This part closes a seven-sided opening in a robot vacuum's underside and houses the left side brush's gears. Datum: the brush axis at the underside; x rearward, y toward the robot's middle, z up, in mm. The opening's corners are (-36.4, 27), (-29.1, 35.8), (7.1, 35.8), (21.6, 17.1), (21.6, -15.2), (2.9, -22.7) and (-19.2, -0.2), rounded to radius 4.3. The underside is level at z 0, but rises forward at 8° from x 1, and outward at 27° beyond radius 141 about the robot's middle at (93, 93); where both apply, the higher one counts. Screws enter from below at (-27, 19.5), (4.5, 31) and (15, -14), into bosses that begin at z 11. A body screw's 8.2 mm passage crosses at (-24.5, 28.5). The brush turns in a conical hollow, radius 36 at z 0 and 14 at z 7. Its shaft runs in an 8 × 3 bush at z 7 to 10. Two 22.7 mm gears turn on 2 mm pins at (-9, 10.7) and (4.6, 14), with their lower ends at z 9.8 and 13. A lid with the motor at (7.5, 0.3) seats at z 21.2, takes the pins' upper ends and has its screws at (-5.5, 24.8) and (2, -14.7). Brush torque peaks at 0.15 N m, amid hair and dust. 60,000 a year.

Cover, brush hollow and gear case are one ABS moulding. The bush and both gear pins then sit in the same piece, so no assembly error adds to the centre distances at their feet.

The plate is 2 mm thick and follows the underside. A wall rises round the gears to the lid's level and keeps out hair; its draft takes it from about 1.4 mm at the foot to 1.1 mm at the top. Inside, a low post under each gear holds it at its height and grips its pin in a 1.97 mm hole. That grip is 4.65 mm long at (4.6, 14) but only 1.45 mm at (-9, 10.7), so the lid must steady the pins' upper ends. The bush is pressed into a 7.92 mm hole in a thickened ring. Two bosses take the lid's screws.

The three fixing screws sit in sunk posts, which carry their heads up near the chassis bosses and leave nothing below to catch on rugs. The long inner edge stands back a further 0.3 mm, so that the gate's vestige there can't jam in the opening. All features draw vertically, and the parting follows the middle of the plate.

The part in CadQuery (millimetres):

```python
"""Left brush case, built as the right one and mirrored.

The origin is the robot's middle on the floor; the brief's datum lies at (-93, -93, 10), with its axes parallel to these.
"""

import math
import cadquery as cq

WALL, THIN, DRAFT, GAP = 2, 1.6, 0.6, 0.3  # shells, small cases, degrees, seam round a cover
THIN_R = THIN / 2
BODY_R = 160
FLOOR = 10
SEAM = 69.5
FLAT_R = 141
FLANK_FOOT = 19.5
RAMP_X, RAMP_ANGLE = -92, 8
WELLS = [(-117.5, 64.5), (-77.5, 117.5), (15, 145), (97, 116)]
WELL_D = 8.2
SMALL = (2.2, 6.5)
PILOT, CLEAR, BOSS = {2: 1.6, 2.2: 1.8, 2.6: 2.1, 2.9: 2.4}, {2.2: 2.5, 2.6: 2.9, 2.9: 3.2}, {2: 4, 2.2: 4.6, 2.6: 5.4, 2.9: 6}
PIN_PRESS = 1.97
SEAT_D = 7.4  # the posts round the covers' sunk screws
PINION = (0.5, 12, 0.3)
BRUSH_TEETH = (0.5, 44, -0.3)


def centres(a, b):
    return a[0] * (a[1] + b[1]) / 2


BRUSH_AT, DISH_R, DISH_TOP_R, DISH_Z = (-93, 93), 36, 14, 17
SIDE_COVER = [(-129, 66), (-122, 57.5), (-86, 57.5), (-71.7, 76), (-71.7, 108), (-90, 115.4), (-112, 93)]
SIDE_SCREWS, SIDE_WEBS, SIDE_CEILING = [(-120, 73.5), (-88.5, 62), (-78, 107)], [(-88.5, 65.8), (-79.7, 103.6)], 21
SIDE_TRAIN, SIDE_LID_Z, SIDE_LID_SCREWS = (230, -13.6, 78), 31.2, [(-98.5, 68.2), (-91, 107.7)]  # bearings from axis to axis
SIDE_LEVELS = {"bush": 16.95, "shaft": 20, "second": 19.8, "first": 23, "pinion": 26.2}
SIDE_PIN_Z = 18.2
BUSH = (6, 8, 3)


def polar(r, degrees, about=(0, 0)):
    return about[0] + r * math.cos(math.radians(degrees)), about[1] + r * math.sin(math.radians(degrees))


def outline(points, r):
    wire = cq.Wire.makePolygon([cq.Vector(x, y, 0) for x, y in points], close=True)
    return wire.fillet2D(r, wire.Vertices())


def discs(places, d):
    return cq.Sketch().push(places).circle(d / 2)


def disc(d, at=(0, 0)):
    return discs([at], d)


def band(circles, more=0):
    """The outline of a band round circles (x, y, r), given anticlockwise."""
    ways = [math.degrees(math.atan2(b[1] - a[1], b[0] - a[0]) - math.acos((a[2] - b[2]) / math.dist(a[:2], b[:2]))) for a, b in zip(circles, circles[1:] + circles[:1])]
    path = cq.Workplane("XY").moveTo(*polar(circles[0][2] + more, ways[-1], circles[0]))
    for k, (x, y, r) in enumerate(circles):
        after, start = circles[(k + 1) % len(circles)], ways[k - 1]
        middle, end = [polar(r + more, start + f * ((ways[k] - start) % 360), (x, y)) for f in (0.5, 1)]
        path = path.threePointArc(middle, end).lineTo(*polar(after[2] + more, ways[k], after))
    return cq.Sketch().face(path.close().val())


def prism(sketch, start, end, draft=DRAFT):
    """An extrusion that has the sketch's size at z = start and narrows toward z = end."""
    body = cq.Workplane("XY").placeSketch(sketch).extrude(abs(end - start), taper=draft)
    if end < start:
        body = body.mirror("XY")
    return body.translate((0, 0, start))


def turned(profile):
    """A body of revolution about z, from points (r, z)."""
    return cq.Workplane("XZ").polyline(profile).close().revolve(360, (0, 0, 0), (0, 1, 0))


def belly(lift=0, dished=True):
    """All that lies inside the body's underside and flanks, raised by lift."""
    body = turned([(0, FLOOR), (FLAT_R, FLOOR), (BODY_R - 0.6, FLANK_FOOT), (BODY_R, SEAM), (BODY_R, 80), (0, 80)])
    nose = polar(80, 180 - RAMP_ANGLE, (RAMP_X, FLOOR))
    ramp = cq.Workplane("XZ").polyline([(RAMP_X, FLOOR), nose, (nose[0], FLOOR)]).close().extrude(170, both=True)
    body = body.cut(ramp)
    if dished:
        dish = turned([(0, FLOOR), (DISH_R, FLOOR), (DISH_TOP_R, DISH_Z), (0, DISH_Z)])
        body = body.cut(dish.translate((*BRUSH_AT, 0)))
    return body.translate((0, 0, lift))


def seat_post(at, ceiling):
    """The post of a cover's screw; its chamfer clears the rounded corner of the chassis."""
    r = SEAT_D / 2 - (ceiling - FLOOR) * math.tan(math.radians(DRAFT))
    post = turned([(0, FLOOR), (SEAT_D / 2, FLOOR), (r, ceiling - THIN_R), (r - THIN_R, ceiling), (0, ceiling)])
    return post.translate((*at, 0)).intersect(belly(0.5))


def side_axes():
    """Brush shaft, second gear, first gear and motor of the right side drive."""
    axes = [BRUSH_AT]
    for way in SIDE_TRAIN:
        axes.append(polar(centres(PINION, BRUSH_TEETH), way, axes[-1]))
    return axes


def side_case(more=0):
    shaft, second, first, motor = side_axes()
    return band([(*shaft, 13.3), (*second, 13.3), (*SIDE_LID_SCREWS[0], 3), (*first, 13.3), (*motor, 12.5), (*SIDE_LID_SCREWS[1], 3)], more)


def gear_well():
    """The wall round the right side drive's gears, on the back of the brush's dish."""
    top = DISH_Z + WALL
    dish = (
        turned([(0, FLOOR), (DISH_R, FLOOR), (DISH_R, FLOOR + WALL), (DISH_TOP_R, top), (0, top)])
        .translate((*BRUSH_AT, 0))
        .faces(">Z")
        .edges()
        .fillet(2 * WALL)
    )
    wall = prism(side_case(), FLOOR + 1, SIDE_LID_Z).cut(prism(side_case(-1.3), SIDE_LID_Z, FLOOR))
    # the foot of the wall, inside and outside
    return (
        dish.union(wall)
        .faces()
        .filter(lambda f: f.BoundingBox().zmax > top + 1)
        .edges()
        .filter(lambda e: e.Center().z < top + 1)
        .fillet(THIN_R)
    )


def make_right_brush_case():
    shaft, second, first, _ = side_axes()
    edge = outline([(x, max(y, SIDE_COVER[1][1] + GAP)) for x, y in SIDE_COVER], 4)  # the inner edge stands back for the vestige of its gate
    block = prism(cq.Sketch().face(edge), 0, SIDE_LID_Z, 0)
    case = block.cut(belly(WALL, dished=False)).union(gear_well()).intersect(belly())
    webs = belly(1).intersect(prism(discs(SIDE_WEBS, 5), FLOOR, SIDE_CEILING))
    case = case.union(webs.cut(prism(side_case(-1), SIDE_LID_Z, FLOOR))).intersect(block)

    # Sunk seats for the cover's screws
    inside = prism(cq.Sketch().face(edge.offset2D(-0.1, "intersection")[0]), FLOOR, SIDE_CEILING)
    for at in SIDE_SCREWS:
        case = case.union(seat_post(at, SIDE_CEILING).intersect(inside))
    case = case.cut(prism(discs(SIDE_SCREWS, 4.9), FLOOR - 1, SIDE_CEILING - THIN))
    case = case.cut(prism(discs(SIDE_SCREWS, CLEAR[SMALL[0]]), FLOOR, SIDE_CEILING, 0))

    case = case.union(prism(disc(BUSH[1] + 3, shaft), DISH_Z + 1, SIDE_LEVELS["shaft"] - 0.3, 0))
    case = case.cut(prism(disc(BUSH[1] - 0.08, shaft), FLOOR, SIDE_LID_Z, 0))
    for at, level in ((second, "second"), (first, "first")):
        case = case.union(prism(disc(4.6, at), DISH_Z + 1, SIDE_LEVELS[level] - 0.15))
        case = case.cut(prism(disc(PIN_PRESS, at), SIDE_LID_Z, SIDE_PIN_Z, 0))

    # Screw bosses, cored from the top down
    foot = DISH_Z + 0.5
    boss_d = BOSS[SMALL[0]] + 2 * (SIDE_LID_Z - foot) * math.tan(math.radians(DRAFT))
    case = case.union(prism(discs(SIDE_LID_SCREWS, boss_d), foot, SIDE_LID_Z))
    case = case.cut(prism(discs(SIDE_LID_SCREWS, PILOT[SMALL[0]]), SIDE_LID_Z, DISH_Z + 3))
    case = case.union(belly(1).intersect(prism(discs(SIDE_LID_SCREWS, 4.9), FLOOR, foot, 0)))

    return case.cut(prism(disc(WELL_D, WELLS[0]), FLOOR, SIDE_CEILING, 0))


result = make_right_brush_case().mirror("XZ")
```
